We need an upright on which a machine head is set to height by hand. It stands on a 5 mm mild steel foot plate with a 12.3 mm hole. The plate's underside lies on the bench and must stay flat. A block with a 16.1 mm bore, 48 mm long, slides on the upright. An M6 screw through the block's side bears on it anywhere from 66 to 145 mm above the bench. The block must drop on easily from above.

The worst load comes when somebody strikes the stop button on the overhanging control box: 22 N m of bending and 220 N downward on one upright. Wet compost and splashes are normal. We use 120 a year.

The block's bore asks for a straight, round 16 mm bar, so I use bright mild steel, which also welds to the foot. At 22 N m it sees 22,000 / 402 mm³ = 55 MPa.

The body is 150 mm long and ends 155 mm above the bench, so the screw still bears on full metal at 145. A 1 mm chamfer at the top leads the block on.

A 12 mm spigot is turned on the lower end to centre the post in its foot. It is only 3 mm long in the 5 mm plate. The remaining 2 mm is filled by a plug weld from below, which is ground flush to leave the underside flat. The shoulder takes the downward load. When the post is bent, it pries about the shoulder's edge: 22 N m / 8 mm = 2.75 kN on a weld ring of about 77 mm², or 36 MPa. Post and foot are nickel-plated together against the wet.

The part in OpenSCAD (millimetres):

```openscad
// Post. Z = 0 is its shoulder, on top of the foot plate and 5 mm above the bench; POST_TOP counts from the bench.

$fn = 96;

LEAD_IN = 0.5;
POST_D = 16;
POST_TOP = 155;
POST_CHAMFER = 1;
POST_SPIGOT_D = 12;  // plug-welded from below
POST_SPIGOT_L = 3;
POST_FOOT_T = 5;

length = POST_TOP - POST_FOOT_T;

module post() {
    rotate_extrude()
        polygon([
            [0, -POST_SPIGOT_L],
            [POST_SPIGOT_D / 2 - LEAD_IN, -POST_SPIGOT_L],
            [POST_SPIGOT_D / 2, -POST_SPIGOT_L + LEAD_IN],
            [POST_SPIGOT_D / 2, 0],
            [POST_D / 2, 0],
            [POST_D / 2, length - POST_CHAMFER],
            [POST_D / 2 - POST_CHAMFER, length],
            [0, length]
        ]);
}

post();
```
